The motor mount at the end of each drone arm needs a bumper round it that also keeps mud off. You design the half on one side; 8,000 a year. Datum: where the rotor's axis crosses the arm tube's. x is outboard, z up, y toward your half.

The mount offers two M3 threads facing y: at x −66, z 29 on a face at y 31, and at x 0, z −30 on a face at y 17. The arm tube, 50 mm across, comes in from −x. On top stand the motor's foot, 112 mm across, and a controller from x −150 to −80, 36 mm to each side. The motor's turning bell, 151 mm across, begins at z 46. On some arms a nozzle plate and its hoses leave downward between x −28 and 55, out to y 17.

It takes knocks from crops and handling, but no flight loads, and is sprayed and hosed daily.

Knocks and chemicals suit polypropylene: it gives instead of cracking, and it is light. I mould it with a 2 mm wall.

A closed shell could not be put over the tube or come out of a mould, so the guard is split on the arm's middle plane. My half stops 0.1 mm short of that plane and comes off sideways, both from the mould and from the arm.

The shell is faceted. It reaches 83 mm outboard and 80 mm to the side, so at those places it meets an obstacle 7.5 and 4.5 mm before the bell does. Its top stays at or below 43.4, which leaves 2.6 mm under the bell. A top at 45.4 would leave 0.6 mm, and that is too small: a thin polypropylene shell on two screws can warp or give by more under a knock, and would then rub on the turning bell.

Openings leave 6 mm round the motor's foot, 1 mm round the tube and at least 1.5 mm beside the controller. The opening below suits arms with and without a nozzle. The two screws sit in wells with 2 mm floors that bear on the mount, so their heads are sunk out of harm's way. The controller's opening, cut from z 33 up, would leave only 0.15 to 0.25 mm above the upper well near its floor, too thin to fill. So I keep the well out of that cut: its wall stays 2 mm thick and stands up to z 34.9 in the opening, 8 mm clear of the controller.

CAD program (CadQuery, mm):

```python
"""Left motor guard. It is drawn toward +y and then mirrored, so the finished part lies toward -y: the brief's y is -y here."""

from math import atan2, radians, tan
import cadquery as cq

SIDES = (1, -1)
CLEAR = {3: 3.4, 4: 4.5, 5: 5.5, 6: 6.6, 8: 9}
TUBE_D = 50
MOUNT_HALF = 31
MOUNT_PAD = 17
GUARD_SCREWS = [(-66, 29, MOUNT_HALF), (0, -30, MOUNT_PAD)]
GUARD_WALL = 2
GUARD_HEAD = [(72, 0, 43.4), (70, 22, 43), (18, 68, 42.2), (-20, 68, 42.2), (-78, 40, 42.7), (-80, 0, 43.4), (83, 0, 28), (82, 28, 28), (22, 80, 28), (-22, 80, 28), (-92, 50, 28), (-94, 0, 28),
              (80, 0, -16), (79, 28, -16), (20, 78, -16), (-22, 78, -16), (-91, 49, -16), (-93, 0, -16), (72, 0, -42), (71, 20, -41.6), (15, 45, -41.1), (-20, 45, -41.1), (-86, 32, -41.4), (-87, 0, -42)]
GUARD_TAIL = [(-152, 0, 38), (-151, 41, 37.3), (-151, 46, 30), (-151, 46, -12), (-152, 0, -12), (-148, 28, -39), (-149, 0, -39.5), (-70, 0, 38), (-70, 41, 37.3), (-70, 46, 30), (-70, 46, -12), (-70, 28, -39), (-70, 0, -39.5)]


def slope(angle):
    return tan(radians(angle))


def post(base, d, high, draft, along=cq.Vector(0, 1, 0)):
    """A round boss or core pin, d across at its base."""
    return cq.Workplane(obj=cq.Solid.makeCone(d / 2, d / 2 - high * slope(draft), high, cq.Vector(base), along))


def hull(corners):
    """The convex body over the corners (x, y, z) and their mirror images in y."""
    points = [cq.Vector(*p) for p in sorted({(x, side * y, z) for x, y, z in corners for side in SIDES})]
    flats = {}  # the corners of each face, with its outward normal
    for i, a in enumerate(points):
        for j, b in enumerate(points[:i]):
            for c in points[:j]:
                normal = (b - a).cross(c - a)
                if normal.Length < 1e-6:
                    continue
                heights = [normal.dot(p - a) for p in points]
                if max(heights) < 1e-6 or min(heights) > -1e-6:
                    flat = frozenset(k for k, h in enumerate(heights) if abs(h) < 1e-6)
                    flats[flat] = normal if max(heights) < 1e-6 else normal * -1

    faces = []
    for flat, normal in flats.items():
        ring = [points[k] for k in sorted(flat)]
        middle = sum(ring, cq.Vector(0, 0, 0)) * (1 / len(ring))
        u = (ring[0] - middle).normalized()
        v = normal.normalized().cross(u)
        ring.sort(key=lambda p: atan2((p - middle).dot(v), (p - middle).dot(u)))
        faces.append(cq.Face.makeFromWires(cq.Wire.makePolygon(ring, close=True)))
    return cq.Workplane(obj=cq.Solid.makeSolid(cq.Shell.makeShell(faces)))


def inset(body, by):
    """The convex body with its faces moved in."""
    for face in body.faces().vals():
        body = body.cut(cq.Workplane(obj=face).workplane(offset=-by).rect(900, 900).extrude(100, combine=False))
    return body


badge_axis = cq.Vector(26, 0, -8).normalized()
GUARD_BADGE = post(cq.Vector(76, 0, -29) - badge_axis * 1.2, 25, 2.4, 20, badge_axis)
GUARD_OPENINGS = [
    cq.Workplane("XY").workplane(offset=36).circle(124 / 2).extrude(24),
    cq.Workplane("XY").workplane(offset=33).polyline([(-160, -9), (-50, -9), (-50, 39), (-160, 37.5)]).close().extrude(27),
    cq.Workplane("YZ").workplane(offset=-160).circle((TUBE_D + 2) / 2).extrude(15),
    cq.Workplane("XY").workplane(offset=-50).polyline([(-31, -9), (58, -9), (57, 19), (-30, 19)]).close().extrude(14),
]

head = hull(GUARD_HEAD)
tail = hull(GUARD_TAIL)

skin = head.union(tail).union(GUARD_BADGE)
for x, z, y in GUARD_SCREWS:
    skin = skin.cut(post((x, y + GUARD_WALL, z), 7.5, 90 - y - GUARD_WALL, -1))
skin = skin.intersect(cq.Workplane("XY", origin=(0, 0.1, 0)).box(600, 200, 600, centered=(True, False, True)))

# Half of the faceted bumper round the mount
guard = skin.cut(inset(head, GUARD_WALL)).cut(inset(tail, GUARD_WALL))
for opening in GUARD_OPENINGS:  # before the wells, so that the controller's opening leaves their walls whole
    guard = guard.cut(opening)
for x, z, y in GUARD_SCREWS:
    guard = guard.union(post((x, y, z), 7.5 + 2 * GUARD_WALL, 90 - y, -1).intersect(skin))
for x, z, y in GUARD_SCREWS:
    guard = guard.cut(post((x, y - 1, z), CLEAR[3], 5, -2))

result = guard.mirror("XZ")
```
